Users open this door by hand, without tools, to change the 15.6 x 27 mm cell of a switch pusher; an 11 g cell must not throw it off in a 1 m drop. With the centre of the housing's rim as datum (x forward, z up, mm), the opening runs from z 2.1 to 19.6 and wraps round both rear corners to x −11.5, in a housing 37.7 square at the rim, with 7.8 corners, 0.5° draft and 1.4 walls. The side walls' inner faces are at y ±17.34, with grooves 0.5 deep at x −6.9 to −4.7 up to z 13.6; inside, y ±15.2 and beyond is free at mid-height up to x −4.2, and the cell lies across at x −8.7, z 10.7. Dry rooms, 100,000 a year.

The door continues the housing's skin, so it is an ABS moulding with the same 1.4 mm wall and draft, and a 0.15 mm seam all round.

A tongue on each side, 5 mm wide and 1.2 mm thick, passes inside the housing wall. Its 0.4 mm barb overlaps the wall by 0.35 mm. The barb's rear face leans 35°, with its outer end to the rear, while its front is a ramp for closing.

The lean is there for the drop, but while the housing's groove has a square edge, the door can still come off. The cell knocks on the ribs at y ±8 and the barbs hold at about y ±17.5, so the rear wall bows out and swings the tongues inward, as a pinch does. At 5 N on each rib, the wall, 17.2 mm high and 1.4 mm thick (I = 3.9 mm⁴, ABS at 2,200 MPa), turns at its ends by 5 × (9.5 × 8 + 9.5² / 2) / (2,200 × 3.9) = 0.071 rad. That moves the barbs, 11.3 mm in front of it, 0.8 mm inward: more than their overlap, and on a square edge there is only friction against it. The cell brings 0.011 × 9.81 × 1 = 0.11 J, which averages 110 N if it stops within 1 mm. Once the groove's edge leans as the barb does, a pull presses the barbs outward with tan 35° = 0.7 of its force, which at 5 N turns the wall's ends back by 5 × 0.7 × 11.3 × 17.5 / (2,200 × 3.9) = 0.081 rad, more than the bow's 0.071, even without friction, where a lean of 20° would give only 0.042; a drop test must then confirm the hold. The housing's designer is asked to lean the groove's edge behind each barb by the same 35°: level with the barb's upper end, where the draft leaves the least play, from x −6.65 at the wall's inner face to x −7 at the groove's floor. The barbs' outer ends, at x −6.7, clear the square edge by 0.09 mm there, so the door latches in the groove as it is; but until that edge leans, the hold in the drop isn't cured. Both leans are the same at every height, so moulds that open upright release them. To free the barbs from the leaning edge, the user first presses the door in by up to 0.35 × 0.7 = 0.25 mm, which the 0.2 mm play behind the barbs and the 0.15 mm seam together allow. Closing then ends with a push of 0.05 mm into the seam.

To open, the user pinches the sides. If the tongue alone bent over its 5 mm, the strain would be 3 × 1.2 × 0.35 / (2 × 5²) = 2.5%, high for repeated use in ABS. The side walls that wrap round the corners bend too and take part of it; this needs a cycle test. Two inner ribs at y ±8 end 0.2 mm behind the cell and keep it in place.

The model, in CadQuery:

```python
"""Battery door."""

from math import radians, tan
import cadquery as cq

SIZE = 37
HEIGHT = 38
CORNER_R = 7.5
DRAFT = 0.5  # the walls lean in for the mould
WALL = 1.4
SEAM = 0.15
SEAT_RIB_W = 0.9
DOOR_Z0, DOOR_Z1 = 2.1, 19.6
DOOR_X = -11.5
DOOR_R = 2.5
TONGUE_W, TONGUE_T, TONGUE_TIP_X = 5, 1.2, -5
DOOR_BARB_X, DOOR_BARB = -6.7, 0.4  # the rear of the barb's outer end, and the barb's height
BARB_LEAN = 35  # the rear face leans, so that a pull presses the barb outward in a groove whose edge leans alike
CELL_D = 15.6
CELL_X = -8.7
CELL_Z = 10.7
CRADLE_Y = 8
FIT = 0.1
SIDES = (1, -1)
SLOPE = tan(radians(DRAFT))


def half(z, inset=0):
    """Half the width of the body at a height, so far inside its skin."""
    return SIZE / 2 + (HEIGHT - z) * SLOPE - inset


def plan(z, inset=0):
    """The body's outline at a height."""
    width = 2 * half(z, inset)
    return cq.Sketch().rect(width, width).vertices().fillet(half(z, inset) - SIZE / 2 + CORNER_R)


def door_outline(inset=0):
    """The door's opening seen from the side; it widens to the rear for the mould's slide."""
    front, spread = DOOR_X - inset, SIZE * SLOPE
    low, high = DOOR_Z0 + inset, DOOR_Z1 - inset
    return (
        cq.Workplane("XZ")
        .polyline([(front, low), (front, high), (front - SIZE, high + spread), (front - SIZE, low - spread)])
        .close()
        .extrude(SIZE, both=True)
        .edges("|Y and >X")
        .fillet(DOOR_R - inset)
    )


def make_skin(inset=0):
    """The whole body as one solid, from which the door is cut."""
    return cq.Workplane("XY").placeSketch(plan(0, inset)).extrude(HEIGHT, taper=DRAFT)


outer = half(CELL_Z, WALL) - FIT / 2
root_x = DOOR_X - DOOR_R
lean = tan(radians(BARB_LEAN))

door = make_skin().cut(make_skin(WALL)).intersect(door_outline(SEAM))

for side in SIDES:
    # Tongue that passes inside the shell, with a barb that lets go when the wings are pinched
    tongue = (
        cq.Workplane("YZ", origin=(root_x - 0.6, side * (outer - TONGUE_T / 2), CELL_Z))
        .rect(TONGUE_T, TONGUE_W)
        .extrude(TONGUE_TIP_X - root_x + 0.6, taper=DRAFT)
    )
    barb = (
        cq.Workplane("XY", origin=(0, 0, CELL_Z))
        .polyline([
            (DOOR_BARB_X + (DOOR_BARB + 0.2) * lean, side * (outer - 0.2)),
            (DOOR_BARB_X, side * (outer + DOOR_BARB)),
            (DOOR_BARB_X + 0.4, side * (outer + DOOR_BARB)),
            (TONGUE_TIP_X, side * (outer - 0.2)),
        ])
        .close()
        .extrude(TONGUE_W / 2 - 0.3, both=True)
    )
    # Rib that keeps the cell in its cradle
    rib_x0, rib_x1 = -half(CELL_Z, WALL / 2), CELL_X - CELL_D / 2 - 0.2
    rib = (
        cq.Workplane("XY", origin=((rib_x0 + rib_x1) / 2, side * CRADLE_Y, CELL_Z))
        .box(rib_x1 - rib_x0, SEAT_RIB_W, 2 * TONGUE_W)
    )
    door = door.union(tongue).union(barb).union(rib)

result = door
```
